The far end of a motorised blind's tube is carried by a plug whose three ribs spread when a bolt is turned. Design the sliding cover that moves the ribs. Zero is its open end.

- It slides 13 mm over a barrel of 18.4 mm diameter, which finally reaches 31.5 mm into it. The barrel has three ramped wings, 1.8 mm thick, under the ribs.
- Ribs at 0, 135 and 225 degrees: 4.8 mm wide, from 0 to 23.5 mm, with a head 6 mm wide over the last 2.2 mm. They must move along with the cover, but rise freely by 4.7 mm from 16.4 mm radius.
- A fin on the barrel, 1.4 mm wide and reaching 11.1 mm radius at 180 degrees, stops rotation.
- An M4 bolt on the axis pulls through a nut, 7 mm across flats and 5 mm high. A return spring of 10 mm outside diameter pushes the other way from 38.5 mm.
- Collapsed, everything enters a 35 mm bore.
- The blind loads this end with about 40 N. 40,000 a year.

The cover slides on barrel and ribs, so it is moulded in acetal. Its body is 24.6 mm across with a 19 mm bore, and three pods on it house the ribs. They reach 16.8 mm radius, which leaves 0.7 mm in the smallest tube.

Each pod has a slot for its rib, open outward, and a pocket 6.2 mm wide for the rib's head. The head is caught lengthwise and free radially, so the cover takes the rib along in both directions while the ramp lifts it. Grooves beyond the slots clear the wings, and a notch takes the fin.

The narrower nose, 18.4 mm across, holds the nut. Its hexagon is 6.92 mm across flats, so the nut cannot turn, and the bolt draws it onto a floor 1.8 mm thick. Standard nuts measure 6.78 to 7.00 mm, though, so in a plain hexagon the smallest has 0.14 mm of play, and the bolt can push it out before the thread catches. Three alternate flats therefore each have a crush rib 0.15 mm high. Between them they leave a circle of 6.62 mm, so each bites 0.08 mm into the smallest nut's room and 0.19 mm into the largest's. They end 0.5 mm below the boss's mouth, so the hexagon lines the nut up before it meets them. The spring seats on that floor's other side. Eight ribs, 0.9 mm thick, tie the nut's boss to the nose, and avoid a thick lump that would sink in moulding. At 45.5 mm length, the nose just covers the nut.

CAD program (CadQuery, mm):

```python
"""End cover."""

import cadquery as cq
from math import cos, hypot, radians, sin, tan

DRAFT = 0.6
FRONT = 180
RIB_ANGLES = (0, 135, 225)
RAMP_ANGLE, WING_R, WING_KNEE, WING_T = 20, 16.5, 5.5, 1.8
PLUG_TRAVEL = 13
BARREL_FLAT = 1.4
RIB_W = 4.8
RIB_HEAD_W = 6
RIB_HEAD_T = 2.2
RIB_PLAY = 0.1
POD_W, POD_R, POD_WALL, POD_EDGE, POD_ROOT = 8.8, 16.8, 2.2, 0.9, 0.6
BARREL_LEN, FIN_W, FIN_R, FIN_LEN = 31.5, 1.4, 11.1, 4.5
DRIVE_BARREL_R = 7.9
END_BARREL_R, END_RIB_LEN, END_COVER_R, END_NOSE_R, END_COVER_LEN = 9.2, 23.5, 12.3, 9.2, 45.5
END_SEAT_Z = 38.5
NUT_Z = 40.3
NUT_RIBS = 8


def lean(height):
    """How far a drafted wall leans in over that height."""
    return height * tan(radians(DRAFT))


def polar(r, angle):
    return r * cos(radians(angle)), r * sin(radians(angle))


def radial(angle, r, z):
    """A plane that looks outward at that angle, r from the axis; its x runs round the axis and its y along it."""
    return cq.Plane((*polar(r, angle), z), (*polar(1, angle + 90), 0), (*polar(1, angle), 0))


def half_section(*points, plane="XZ"):
    return cq.Workplane(plane).polyline(points).close()


def bar(x0, x1, width, z=0, angle=0):
    """A rectangle from x0 to x1 at height z, turned about the axis."""
    plane = cq.Plane((0, 0, z), (*polar(1, angle), 0), (0, 0, 1))
    return cq.Workplane(plane).center((x0 + x1) / 2, 0).rect(x1 - x0, width)


def ramp_r(z):
    return WING_R - (z - WING_KNEE) * tan(radians(RAMP_ANGLE))


def make_pod(rib_len, angle):
    """The housing of one rib on a plug's cover, still solid."""
    end = rib_len + POD_WALL
    top = end + 1
    envelope = half_section((0, 0), (POD_R, 0), (POD_R - lean(top), top), (0, top), plane="YZ").revolve(360, (0, 0, 0), (0, 1, 0))
    return (
        bar(5, POD_R + 1, POD_W, angle=angle)
        .extrude(end, taper=DRAFT)
        .intersect(envelope)
        .edges()
        .filter(lambda edge: edge.Center().z > 1 and hypot(edge.Center().x, edge.Center().y) > 8)
        .fillet(POD_EDGE)
    )


def make_cover_blank(profile, rib_len):
    """A body of that profile, with three pods blended into it."""
    blank = half_section(*profile).revolve(360, (0, 0, 0), (0, 1, 0))
    for angle in RIB_ANGLES:
        blank = blank.union(make_pod(rib_len, angle))
    # the pods' roots lie on the body's wall, below the pods' tops
    return (
        blank.edges()
        .filter(lambda edge: 1 < edge.Center().z < rib_len + POD_WALL + 0.3
                and hypot(edge.Center().x, edge.Center().y) < END_COVER_R + 0.2)
        .fillet(POD_ROOT)
    )


def make_rib_slots(rib_len, fin_w):
    """The ribs' slots, the wings' grooves beyond them, and the notch for the guide fin."""
    length = rib_len + RIB_PLAY
    groove = (
        half_section((3, length), (ramp_r(length) + 0.15, length), (ramp_r(BARREL_LEN) + 0.15, BARREL_LEN), (3, BARREL_LEN))
        .extrude(WING_T, both=True)
        .intersect(
            bar(0, POD_R, WING_T + 0.3 + 2 * lean(BARREL_LEN - length), length).extrude(BARREL_LEN - length, taper=DRAFT)
        )
    )
    slots = guide_fin(fin_w + 0.3, FIN_LEN + 0.3).extrude(POD_R)
    for angle in RIB_ANGLES:
        slot = bar(3, POD_R + 2, RIB_W + 2 * RIB_PLAY + 2 * lean(length), angle=angle).extrude(length, taper=DRAFT)
        slots = slots.union(slot).union(groove.rotate((0, 0, 0), (0, 0, 1), angle))
    return slots


def make_head_pocket(rib_len, angle, reach=POD_R):
    """Guides a rib's head. That of the back rib opens through one cheek, since a mould's slides stand square to each other"""
    floor, half = DRIVE_BARREL_R - BARREL_FLAT, RIB_HEAD_W / 2 + RIB_PLAY
    outer = [(floor + reach, -half), (floor + reach, half)] if angle else [(POD_R, -half), (POD_R + reach, reach - half), (floor + reach, reach + half)]
    plane = cq.Plane((0, 0, rib_len + RIB_PLAY), (*polar(1, angle), 0), (0, 0, 1))
    return half_section((floor, -half), *outer, (floor, half), plane=plane).extrude(-(RIB_HEAD_T + 2 * RIB_PLAY))


def guide_fin(width, length=FIN_LEN):
    return (
        cq.Workplane(radial(FRONT, 6, 0))
        .moveTo(-width / 2, -0.3)
        .lineTo(width / 2, -0.3)
        .lineTo(width / 2, length - width / 2)
        .threePointArc((0, length), (-width / 2, length - width / 2))
        .close()
    )


def make_end_fin(play=0):
    """Keeps the end plug's cover from turning."""
    return bar(6, FIN_R + play, FIN_W + 2 * play, -0.3, angle=FRONT).extrude(PLUG_TRAVEL + 1.3 + play, taper=DRAFT)


bore, shoulder, nose = END_BARREL_R + 0.3, 30.5, 34
cover = make_cover_blank(
    [(0, 0), (END_COVER_R, 0), (END_COVER_R - lean(shoulder), shoulder), (END_COVER_R - 1, shoulder + 1), (END_NOSE_R, nose),
     (END_NOSE_R - lean(END_COVER_LEN - nose), END_COVER_LEN - 0.3), (END_NOSE_R - 0.5, END_COVER_LEN), (0, END_COVER_LEN)], END_RIB_LEN)
cover = cover.cut(
    half_section(
        (0, 0), (bore + 0.4, 0), (bore, 0.4), (bore - lean(BARREL_LEN), BARREL_LEN - 0.5), (bore - 1, BARREL_LEN + 0.3), (6.2, BARREL_LEN + 0.3),
        (5.6, END_SEAT_Z), (2.2, END_SEAT_Z), (2.2, NUT_Z + 2.8), (5.2, NUT_Z + 2.8), (5.3, NUT_Z), (7.4, NUT_Z), (7.6, END_COVER_LEN), (0, END_COVER_LEN))
    .revolve(360, (0, 0, 0), (0, 1, 0))
)
for k in range(NUT_RIBS):  # a star of ribs ties the nut's boss to the nose
    cover = cover.union(bar(4.8, 7.9, 0.9, NUT_Z, angle=k * 360 / NUT_RIBS).extrude(2.3))
nut = cq.Workplane("XY", origin=(0, 0, NUT_Z)).polygon(6, 2 * 3.46 / cos(radians(30))).extrude(3)  # M4 nut, 7 across flats
cover = cover.cut(nut)
for angle in (30, 150, 270):  # crush ribs on alternate flats, 0.15 high, hold even the smallest nut
    cover = cover.union(bar(3.46 - 0.15, 4.5, 0.5, NUT_Z, angle=angle).extrude(2.3))
cover = cover.cut(make_rib_slots(END_RIB_LEN, FIN_W))
for angle in RIB_ANGLES:
    cover = cover.cut(make_head_pocket(END_RIB_LEN, angle))
cover = cover.cut(make_end_fin(0.15))

result = cover
```
